Design the rear half of a vacuum actuator's can, which holds 80 kPa of vacuum and takes a hose connector on its axis with a 3.95 mm spigot and an 8 mm shoulder. From the front half's flange face, a 2 mm rubber bead of 30.6 to 32.6 mm radius must be squeezed to 1.6 mm inside an upright lip of 34.5 mm inner radius that will be rolled over, a rolling diaphragm needs a 57 mm bore round a 46 mm piston, the piston's flared rim of 24.2 mm radius starts 6.9 mm back and must be stopped after 15 mm, and a spring 31 mm outside and 25.4 mm inside seats 29.5 mm back with up to 149 N. A hand may press on it with 150 N and the hose may tug with 60 N, in salt spray at up to 125 °C; 200,000 are made a year.

All the diameters shrink towards the rear, so the cover can be drawn in steps from 1 mm DC01, then pierced. It is zinc plated after the connector is brazed in, so furnace heat never reaches the zinc.

The flange turns down into a rim that stands on the front half's face, metal to metal. The rim's height therefore sets the bead's 1.6 mm gap, and the joint stays tight if the rubber takes a set. Its outside radius is 34.2 mm, which centres it in the lip.

A sloping step between the 57 mm bore and the narrower end catches the piston's rim at 15 mm. The end is pressed inwards by 5 mm as a boss. Inside, the boss centres the spring; outside, its flat seats the connector round a 4 mm hole and hides part of its length.

The part in FreeCAD (millimetres):

```python
"""Rear cover. z runs rearward along the axis; the front half's flange face lies at z = 26.5."""

import math

import FreeCAD as App
import Part
from FreeCAD import Vector

CAN_T = 1
CAN_R = 29
FLANGE_BEND = 1.5
COVER_RIM_R = 33.7  # the cover's rim turns down round the outer bead, centres in the lip and stands on the shell's flange
RUBBER_GAP = 1.6
SHELL_FLANGE = 26
COVER_FLANGE = SHELL_FLANGE + CAN_T + RUBBER_GAP
STEP_START, STEP_END, DOME_R, COVER_END = 46, 49.5, 23.5, 56.5
BOSS_R, BOSS_FLAT_R, BOSS_H = 12, 7.5, 5  # centres the spring inside, and seats the nipple outside
BOSS_Z = COVER_END - BOSS_H
COVER = [(0, BOSS_Z), (BOSS_FLAT_R, BOSS_Z, 2), (BOSS_R, COVER_END, 2), (DOME_R, COVER_END, 2.5), (DOME_R, STEP_END, 1.5),
         (CAN_R, STEP_START, 2.5), (CAN_R, COVER_FLANGE, FLANGE_BEND), (COVER_RIM_R, COVER_FLANGE, FLANGE_BEND), (COVER_RIM_R, SHELL_FLANGE + CAN_T / 2)]
PORT_D = 4


def side(rows, offset):
    """Points of one side of the wall: its start, three on each bend, its end."""
    points = [Vector(row[0], row[1], 0) for row in rows]
    runs = [(b - a).normalize() for a, b in zip(points, points[1:])]
    path = [points[0] + Vector(-runs[0].y, runs[0].x, 0) * offset]
    for row, corner, u, v in zip(rows[1:-1], points[1:-1], runs, runs[1:]):
        radius = row[2]
        turn = u.cross(v).z
        half = math.atan2(abs(turn), u.dot(v)) / 2
        trim = radius * math.tan(half)
        inward = (v - u).normalize()
        centre = corner + inward * (radius / math.cos(half))
        bend = [corner - u * trim, centre - inward * radius, corner + v * trim]
        scale = (radius - math.copysign(1, turn) * offset) / radius
        path += [centre + (p - centre) * scale for p in bend]
    path.append(points[-1] + Vector(-runs[-1].y, runs[-1].x, 0) * offset)
    return [Vector(p.x, 0, p.y) for p in path]


def section(rows, thickness):
    """Half section of a round piece of even thickness."""
    left, right = side(rows, thickness / 2), side(rows, -thickness / 2)
    edges = []
    last = right[0]
    for path in (left, right[::-1]):
        edges.append(Part.makeLine(last, path[0]))
        last = path[0]
        for i in range(1, len(path) - 1, 3):
            edges.append(Part.makeLine(last, path[i]))
            edges.append(Part.Arc(path[i], path[i + 1], path[i + 2]).toShape())
            last = path[i + 2]
        edges.append(Part.makeLine(last, path[-1]))
        last = path[-1]
    return Part.Face(Part.Wire(edges))


cover = section(COVER, CAN_T).revolve(Vector(0, 0, 0), Vector(0, 0, 1), 360)
cover = cover.cut(Part.makeCylinder(PORT_D / 2, COVER_END + CAN_T))  # port

result = cover
Part.show(result)
```
